An air spring consists of a round chamber and a piston sealed by a rubber diaphragm. This part closes the chamber around the piston and limits its upward travel. Heights are from the chamber's top face.

- The chamber is 168 mm across, with a centring recess of 141 mm diameter and 5 mm depth. Its O-ring, 142 to 146 mm across, seals against this part's underside.
- A clamp ring above presses the diaphragm down on this part. The diaphragm's rim has a bead 3 mm wide and 2.4 mm high, pointing down, at 144 mm mean diameter. It must be squeezed.
- Six M5 screws on a 156 mm circle pass through into the chamber.
- The piston with its rubber, 115 mm across, moves through the middle.
- A 134 mm disc under the piston has its top 17 mm below the datum at rest. It must be stopped after 14 mm of rise, with up to 6.4 kN.
- Air at 5.5 bar; 160 parts a year.

One ring has to centre on the chamber, seal on both faces and stop the piston. All its working surfaces are round and share an axis, so it is turned from 6061-T6, then drilled and anodised.

The bore is 124 mm. That leaves 4.6 mm around the rubber-covered piston, and a 5 mm wide ledge catches the 134 mm disc.

A spigot of 140.8 mm centres the plate in the 141 mm recess. It is 3 mm high, so the disc meets it after 17 − 3 = 14 mm.

The bead lies in a channel 4 mm wide and 2.2 mm deep. The depth squeezes the 2.4 mm bead, and the extra width gives the rubber room to spread.

The plate is 6 mm thick, which leaves 3.8 mm under the channel. The stop load is 6400/(2π × 64.5) = 15.8 N/mm, acting 9.5 mm inside the clamped edge. It bends that section to 6 × 150/3.8², about 62 MPa. The alloy yields near 275 MPa.

CAD program (FreeCAD, mm):

```python
"""Top plate."""

import math

import FreeCAD as App
import Part
from FreeCAD import Vector

EDGE = 0.5
SCREW_HOLE = 5.5
CAN_D = 168
REGISTER_D = 141
RING_PCD = 156
RING_SCREWS = 6
RING_START = 15
TOP_T = 6
TOP_BORE = 124
SPIGOT_D = REGISTER_D - 0.2
SPIGOT_H = 3
SKIN_OUT = 147
BEAD_W = 3
CHANNEL_W = 4
CHANNEL_DEPTH = 2.2
OUTER_BEAD = SKIN_OUT - BEAD_W


def rims(part, d):
    """The circular edges of that diameter, lowest first."""
    edges = [e for e in part.Edges if isinstance(e.Curve, Part.Circle) and abs(2 * e.Curve.Radius - d) < 0.01]
    return sorted(edges, key=lambda e: e.CenterOfMass.z)


def sleeve(outside, bore, length):
    return Part.makeCylinder(outside / 2, length).cut(Part.makeCylinder(bore / 2, length))


def channel(d):
    """The room for a bead, under z = 0."""
    return sleeve(d + CHANNEL_W, d - CHANNEL_W, CHANNEL_DEPTH).translated(Vector(0, 0, -CHANNEL_DEPTH))


plate = Part.makeCylinder(CAN_D / 2, TOP_T)
plate = plate.fuse(Part.makeCylinder(SPIGOT_D / 2, SPIGOT_H, Vector(0, 0, -SPIGOT_H))).removeSplitter()
plate = plate.cut(Part.makeCylinder(TOP_BORE / 2, SPIGOT_H + TOP_T, Vector(0, 0, -SPIGOT_H)))
plate = plate.makeChamfer(EDGE, [rims(plate, SPIGOT_D)[0], rims(plate, TOP_BORE)[-1]])
plate = plate.cut(channel(OUTER_BEAD).translated(Vector(0, 0, TOP_T)))
for i in range(RING_SCREWS):
    a = math.radians(RING_START + i * 360 / RING_SCREWS)
    position = Vector(RING_PCD / 2 * math.cos(a), RING_PCD / 2 * math.sin(a), 0)
    plate = plate.cut(Part.makeCylinder(SCREW_HOLE / 2, TOP_T, position))

result = plate
Part.show(result)
```
